This is the root of a drone's washing lance: it swings through 90 degrees, from level to straight down, and passes water at 80 bar. It turns on a 15.95 mm hollow bolt that lets water out at mid-width, between two 16 x 1.5 O-rings. There is 22.3 mm between the fixed block and the thrust washer. From the block, two 5 mm pins stand out 4 mm, 14.2 mm above and below the pivot's axis, to end the travel.

An actuator pushes and pulls with up to 300 N, and holds 500 N, on a 5 mm pin 34 mm from the axis, 62 degrees above the level lance. The rod's eye sits on that pin beside this part, towards the block, with its middle 15 mm from mid-width. The lance's tube, 18 mm inside and 20 mm outside, starts 22 mm from the axis and is bonded and held by an M3 screw 7 mm further on. Inside it an 8 mm water pipe seals with an 8 x 1.5 O-ring. Sixty a year, always wet.

Most features run parallel to the pivot's axis, so they are milled from 6061-T6 in one set-up; the spigot and its bores are turned afterwards. Hard anodising gives the bore a wearing surface.

The disc is 38 mm across and 22 mm wide, which leaves 0.3 mm of end play. Its 16 mm bore has O-ring grooves 7 mm either side of the middle. Between them a 5 mm passage leads the water out along the lance.

Two arc slots, 5.1 mm wide and 4.5 mm deep, take the stop pins and allow 90 degrees. About 2.4 mm of metal separates them from the nearer seal groove.

The crank is part of the disc, 11 mm wide with a 5 mm hole. At 500 N it bends most where it leaves the disc, 15 mm from the pin: 500 x 15 / 444 mm³ = 17 MPa. The rod pulls 15 mm off mid-width, so it also twists the crank there: 500 x 15 / 655 mm³ = 11.5 MPa of shear. Together that is √(17² + 3 x 11.5²) = 26 MPa, about a tenth of the 276 MPa at which 6061-T6 yields.

A 17.8 mm spigot, 30 mm long, fills the lance's tube and has the M3 thread. Its end is bored 8.1 mm for 14 mm, with a groove for the water pipe's O-ring.

The part in FreeCAD (millimetres):

```python
"""Lance eye. Banjo eye at the lance's root, with a crank for the actuator; its origin is on the pivot."""

import math
import FreeCAD as App
import Part
from FreeCAD import Vector

edge = 0.5
eye_d, eye_w, eye_bore, eye_neck = 38, 22, 16, 22
pivot_seal_d = 18.4
pivot_seal_w = 2
eye_seal_y = 7
stop_r, stop_slot_w, stop_slot_deep, tilt_range = 14.2, 5.1, 4.5, 90
crank_r, crank_angle, crank_w = 34, 62, 11  # on the eye, above the lance's axis
clevis_d = 5
passage = 5
lance_d = 20
lance_spigot_d, lance_spigot_l, lance_pin, lance_pin_thread = 17.8, 30, 7, 3.8
liner_socket_d, liner_socket_l, liner_seal_d, liner_seal_w, liner_seal_at = 8.1, 14, 10.4, 2, 5  # for O-ring 8 x 1.5
PITCH = {3: 0.5, 4: 0.7}
X, Y, Z = Vector(1, 0, 0), Vector(0, 1, 0), Vector(0, 0, 1)


def polar(r, angle):
    """A point in the XZ plane."""
    return Vector(r * math.cos(math.radians(angle)), 0, r * math.sin(math.radians(angle)))


def turned(points):
    """A solid of revolution about the X axis, from (x, radius) corners."""
    section = [Vector(x, r, 0) for x, r in points]
    return Part.Face(Part.makePolygon(section + section[:1])).revolve(Vector(), X, 360)


def drill(d, depth, origin, way):
    """A hole into the face at origin, which looks out along way; the tool starts 1 mm outside."""
    return Part.makeCylinder(d / 2, depth + 1, origin + way, way * -1)


def tap(d, depth, origin, way):
    """A blind thread, with its core hole drilled two pitches deeper."""
    pitch = PITCH[d]
    return [drill(d, depth, origin, way), drill(d - pitch, depth + 2 * pitch, origin, way)]


def seal_groove(y):
    """For an O-ring on the pivot bolt's shank."""
    return Part.makeCylinder(pivot_seal_d / 2, pivot_seal_w, Vector(0, y - pivot_seal_w / 2, 0), Y)


def pivot_lead_in(y, side):
    return Part.makeCone(eye_bore / 2 + edge, eye_bore / 2, edge, Vector(0, y, 0), Y * -side)


def liner_socket(mouth, way):
    """Bore for the liner, with the groove for its O-ring; way points out of the mouth along x."""
    r, groove = liner_socket_d / 2, liner_seal_d / 2
    section = [(0, 0), (0, r + edge), (edge, r), (liner_seal_at, r), (liner_seal_at, groove), (liner_seal_at + liner_seal_w, groove),
               (liner_seal_at + liner_seal_w, r), (liner_socket_l, r), (liner_socket_l, 0)]
    return turned([(mouth - way * x, y) for x, y in section])


def lance_pin_hole(x):
    return tap(3, lance_pin_thread, Vector(x, 0, lance_spigot_d / 2), Z)


def stop_slot(start):
    end, half = start + tilt_range, stop_slot_w / 2
    middle, inner, outer = (start + end) / 2, stop_r - half, stop_r + half
    arcs = [
        Part.Arc(polar(outer, start), polar(outer, middle), polar(outer, end)),
        Part.Arc(polar(outer, end), polar(stop_r, end) + polar(half, end + 90), polar(inner, end)),
        Part.Arc(polar(inner, end), polar(inner, middle), polar(inner, start)),
        Part.Arc(polar(inner, start), polar(stop_r, start) + polar(half, start - 90), polar(outer, start)),
    ]
    face = Part.Face(Part.Wire([arc.toShape() for arc in arcs]))
    face.translate(Vector(0, -eye_w / 2, 0))
    return face.extrude(Y * stop_slot_deep)


def crank_at(tilt=0):
    """The crank's pin, ahead of the pivot and above it."""
    return polar(crank_r, crank_angle - tilt)


def fillet_arc(centre, start, end, r):
    way = start + end - centre * 2
    way.normalize()
    return Part.Arc(start, centre + way * r, end)


def eye_profile(length=eye_neck):
    """The disc, its crank, and a neck that reaches so far from the pivot."""
    r, disc, neck, half = 4.5, eye_d / 2, lance_d / 2, crank_w / 2
    along, across = polar(1, crank_angle), polar(1, crank_angle + 90)
    pin = crank_at()

    # centres of the fillets: neck to crank, crank to disc, disc to neck
    front = along * ((neck + r + (half + r) * across.z) / along.z) - across * (half + r)
    back = along * math.sqrt((disc + r) ** 2 - (half + r) ** 2) + across * (half + r)
    below = Vector(math.sqrt((disc + r) ** 2 - (neck + r) ** 2), 0, -neck - r)
    on_disc = disc / (disc + r)

    bottom, top = Vector(length, 0, -neck), Vector(length, 0, neck)
    front_start, front_end = front - Z * r, front + across * r
    back_start, back_end = back - across * r, back * on_disc
    below_start, below_end = below * on_disc, below + Z * r
    tip_start, tip_end = pin - across * half, pin + across * half
    curves = [
        Part.LineSegment(bottom, top),
        Part.LineSegment(top, front_start),
        fillet_arc(front, front_start, front_end, r),
        Part.LineSegment(front_end, tip_start),
        Part.Arc(tip_start, pin + along * half, tip_end),
        Part.LineSegment(tip_end, back_start),
        fillet_arc(back, back_start, back_end, r),
        Part.Arc(back_end, polar(disc, 180), below_start),
        fillet_arc(below, below_start, below_end, r),
        Part.LineSegment(below_end, bottom),
    ]
    return Part.Face(Part.Wire([curve.toShape() for curve in curves]))


spigot, mouth = lance_spigot_d / 2, eye_neck + lance_spigot_l
profile = eye_profile()
profile.translate(Vector(0, -eye_w / 2, 0))
eye = profile.extrude(Y * eye_w)
eye = eye.fuse(turned([(eye_neck, 0), (mouth, 0), (mouth, spigot - edge), (mouth - edge, spigot), (eye_neck, spigot)])).removeSplitter()

cuts = [
    drill(clevis_d, eye_w, crank_at() + Y * (eye_w / 2), Y),  # 5 H7
    drill(eye_bore, eye_w, Vector(0, eye_w / 2, 0), Y),
]
for side in (-1, 1):
    cuts.append(seal_groove(side * eye_seal_y))
    cuts.append(pivot_lead_in(side * eye_w / 2, side))
cuts += [stop_slot(start) for start in (90, 270)]
cuts.append(liner_socket(mouth, 1))
cuts.append(drill(passage, mouth - 2, Vector(mouth, 0, 0), X))
cuts += lance_pin_hole(eye_neck + lance_pin)
for tool in cuts:
    eye = eye.cut(tool)

result = eye.removeSplitter()
Part.show(result)
```
